Service access to a cabinet's battery and computer is through an opening 252 mm wide and 559 mm high in its flat front skin. We need the door for it, 400 a year.

Datum: the opening's lower left corner, seen from outside. The door lies over the skin with a 0.7 mm gap. It hangs on two weld-on hinges with 10 mm barrels, their axis 12.4 mm left of the opening, at heights of 72 and 372 mm; the pair bears 12 kg. Lifted by 14 mm, the door comes off them. So that this can't be done while it is shut, a weld pin, 6 mm thick and 10 mm long, stands on its back at x = 15, 554 mm up, so that its upper side is 2 mm under the opening's top edge. A cam lock with a 16 mm barrel, 13.5 mm across its two flats, sits at x = 228, 462 mm up. A check strap is held by an M5 screw at x = 186, 272 mm up, and stops the door at 100°.

An emergency stop button with a 40 mm head stands at x = -75, 528 mm up, and must stay free. The door carries nothing but itself. Indoors, painted.

A door that lies on the skin can be a flat sheet: no frame and no folded edge. It is cut from DC01 by laser in one go, with the hinges and the pin welded on before coating.

It measures 268 x 575 mm, so it overlaps the opening by 8 mm all round and stays clear of the stop button.

With no folds, stiffness must come from thickness. At 2 mm the sheet is (2 / 1.5)³ = 2.4 times as stiff as 1.5 mm. It weighs 26.8 x 57.5 x 0.2 x 7.85 = 2400 g, a fifth of what the hinges bear.

The lock's hole is round with two flats, 13.7 mm apart, which keep the barrel from turning with the key. The strap's screw has a plain 5.5 mm hole. The corners are rounded by 4 mm, so that they don't catch a sleeve.

The model, in OpenSCAD:

```openscad
// Door, seen from outside, with its back on z = 0.
//
// x counts from the cabinet's middle and y from the floor: the opening's lower left corner is at (-104, 228).

$fn = 96;

clear_5 = 5.5;  // clearance hole
sheet = 2;

door_left = -112;
door_right = 156;
door_low = 220;
door_top = 795;
door_lock = [124, 690];
door_corner = 4;

lock_d = 16;
lock_flat = 13.5;
lock_head = 19;

strap_x = 82;  // from the shelf to the door: it stops the door short of the stop button
shelf_z = 500;

// two flats keep the lock from turning
module keyhole() {
    intersection() {
        circle(d = lock_d + 0.2);
        square([lock_head, lock_flat + 0.2], center = true);
    }
}

module door_outline() {
    difference() {
        translate([door_left, door_low])
            offset(r = door_corner)
                offset(delta = -door_corner)
                    square([door_right - door_left, door_top - door_low]);
        translate(door_lock)
            keyhole();
        translate([strap_x, shelf_z])
            circle(d = clear_5);
    }
}

linear_extrude(height = sheet)
    door_outline();
```
